Each leg servo of our walking robot gets a second bearing on its back, in line with its output. Design the part that carries it; one design must serve two servos.

Datum is the output axis where it meets the servo's back. The larger case reaches 10.5 mm to one end, 30.5 mm to the other, and is 22 mm wide. The smaller reaches 10 and 30 mm and is 21 mm wide. Both have M2 case screws 7.5 mm toward the short end and 27.5 mm toward the long end, 8 mm to each side.

The bearing is 4 x 10 x 4 mm. Its inner ring, 5.4 mm across, must rest 4.5 mm off the servo's back, and its outer ring and shield must turn free. An M4 screw, 8 mm long, clamps the ring. Expect up to 60 N across the axis. Twelve a year.

One plate can fit both servos if it stays inside the smaller case, so it is 40 x 21 mm and uses the four case screws they share. It is milled from 6061 bar with the boss upward, so the boss is one piece with the plate.

The plate is 1.2 mm thick. The boss is 7.5 mm across and steps down to 5.4 mm for its last 0.5 mm. Only the inner ring touches that land; without the step the boss would rub on the shield. The M4 thread runs right through the 4.5 mm height. The screw uses 4 mm of its length in the bearing and 4 mm in the thread, so it stops 0.5 mm short of the servo.

The 60 N acts at the bearing's middle, 6.5 mm up, and tips the plate with 0.39 N m. Sideways, across screws 16 mm apart, that is 24 N, nearly all of it on the near screw, since the far one holds only a thin rail. Toward the short end it is more: the plate tips on its edge, 2.5 mm beyond the near pair, and pulls these two with 156 N, 78 N each. That is 38 MPa in an M2 screw. This is still little, so I open the plate between the screws and leave two 2.5 mm rails to the far pair.

The model, in CadQuery:

```python
"""Leg back plate."""

import cadquery as cq

CLEAR = {1.6: 1.8, 2: 2.2, 2.2: 2.4, 2.5: 2.7, 3: 3.2, 8: 8.4}


class LegServo:
    near, width = 10.5, 22
    case_screws, case_thread = [(x, y) for x in (7.5, -27.5) for y in (-8, 8)], 2
    plate, boss, boss_d, land_d = 1.2, 4.5, 7.5, 5.4  # back plate
    bore = 4  # bearing MF104ZZ


class ToeServo(LegServo):
    near, far, width = 10, 30, 21


WINDOW_R = 3.5
BACK_PLATE_WINDOWS = [(-24.5, -5.5, -8, 8), (-40, -10, -5.5, 5.5)]


def patch(u0, u1, v0, v1, r, height):
    """A rounded rectangle by its edges, raised to a height."""
    return (
        cq.Workplane("XY")
        .moveTo((u0 + u1) / 2, (v0 + v1) / 2)
        .rect(u1 - u0, v1 - v0)
        .extrude(height)
        .edges("|Z")
        .fillet(r)
    )


def back_plate(servo, end, *windows):
    """Lies on a servo's back, z away from it; its boss carries the rear bearing's inner ring."""
    half = min(servo.width, ToeServo.width) / 2
    part = (
        patch(-end, min(servo.near, ToeServo.near), -half, half, 2, servo.plate)
        .pushPoints(servo.case_screws)
        .circle(CLEAR[servo.case_thread] / 2)
        .cutThruAll()
    )
    for window in windows:
        part = part.cut(patch(*window, WINDOW_R, servo.plate))
    for d, top in ((servo.boss_d, servo.boss - 0.5), (servo.land_d, servo.boss)):
        part = part.union(cq.Workplane("XY").circle(d / 2).extrude(top))
    return part.cut(cq.Workplane("XY").circle(servo.bore / 2).extrude(servo.boss))


result = back_plate(LegServo, ToeServo.far, *BACK_PLATE_WINDOWS)
```
